When a nightstand's slatted door is open, it lies along the right side of the cupboard. A thin upright wall must keep stored things off it.

- The wall stands between floor and ceiling, 256 mm apart. Both have a matching groove, 4.5 wide and 5 deep.
- Seen from above, the grooves run back in a straight line for about 249 mm, leaning 4° toward the middle of the cupboard, turn a further 86° that way on a centre radius of 42, and go on for 16.
- The door's canvas passes 6 mm behind the groove's edge nearest to it, but only 4 when the slats take up the play in their track.
- Things lean on the wall with up to 20 N and must not press it against the door.
- It has to go in from above before the ceiling is fitted, and it shows inside a red-brown cupboard.
- Humidity ranges from 30 to 70%. We need 200 a year, without costly tooling.

The tight bend decides the material. Solid wood 4 mm thick would be strained 4 / (2 x 42) = 4.8% at its faces. A 0.5 mm veneer sees only 0.6%, so eight of them are spread with glue, stacked cross-grained with the middle two parallel, and pressed over a form until they hold the curve. One plain form is enough for 200 a year, and crossed veneers hardly swell.

The wall is 4 mm thick, which leaves 0.5 in the grooves, and 265.5 high, which leaves 0.5 between their bottoms. It stands dry and needs no fastening, as floor and ceiling hold it captive.

Under 20 N at half height, a strip 100 mm wide gives about 2.6 mm if the plywood's stiffness is 5 GPa. With the slats at their nearest, this leaves only about 1.4 mm before the canvas, so it should be tested. The bend and the short return stiffen the wall's rear end. The wall is stained to match.

CAD program (CadQuery, mm):

```python
"""Inner wall."""

from math import cos, radians, sin, tan
import cadquery as cq

WIDTH = 450
DEPTH = 390
POST = 42
OPENING_H = 256
COVER_W = 44
PLAY = 0.5
STILE_T = 16
DOOR_GAP = 1.5
TURN = 94  # the track turns a little more than square, and runs out past the rear post for feeding the door in
PITCH = 10
BEND_JOINTS = 9  # joints that share the turn
WALL_INSET, WALL_Y, WALL_R, WALL_END = 9, 164, 42, 103  # centre line of the inner wall, which runs so far behind the slats
WALL_VENEERS, VENEER_T, WALL_SEAT = 8, 0.5, 5
IN_X = WIDTH / 2 - POST
FOLD = TURN / BEND_JOINTS
BEND_R = PITCH / 2 / tan(radians(FOLD / 2))
WALL_T = WALL_VENEERS * VENEER_T
DOOR_X, DOOR_Y = IN_X - COVER_W - DOOR_GAP, STILE_T - DEPTH / 2
BEND_X, BEND_Y = DOOR_X - PITCH / 2, DOOR_Y + BEND_R


def polar(centre, radius, angle):
    """The point at a radius and an angle in degrees about a centre."""
    return (centre[0] + radius * cos(radians(angle)), centre[1] + radius * sin(radians(angle)))


thickness = WALL_T
height = OPENING_H + 2 * WALL_SEAT - PLAY

# From the end of the door's bend, along the track and round the rear corner
square = TURN - 90  # direction square to the track
start = polar((BEND_X, BEND_Y), BEND_R - WALL_INSET, square)
corner_y = WALL_Y - WALL_R
tangent_y = corner_y + WALL_R * sin(radians(square))
tangent_x = start[0] + (tangent_y - start[1]) / tan(radians(TURN))
corner = (tangent_x - WALL_R * cos(radians(square)), corner_y)
outer_r, inner_r = WALL_R + thickness / 2, WALL_R - thickness / 2
middle = (square + 90) / 2

result = (
    cq.Workplane("XY")
    .moveTo(*polar(start, thickness / 2, square))
    .lineTo(*polar(corner, outer_r, square))
    .threePointArc(polar(corner, outer_r, middle), polar(corner, outer_r, 90))
    .lineTo(WALL_END, WALL_Y + thickness / 2)
    .lineTo(WALL_END, WALL_Y - thickness / 2)
    .lineTo(*polar(corner, inner_r, 90))
    .threePointArc(polar(corner, inner_r, middle), polar(corner, inner_r, square))
    .lineTo(*polar(start, -thickness / 2, square))
    .close()
    .extrude(height)
)
```
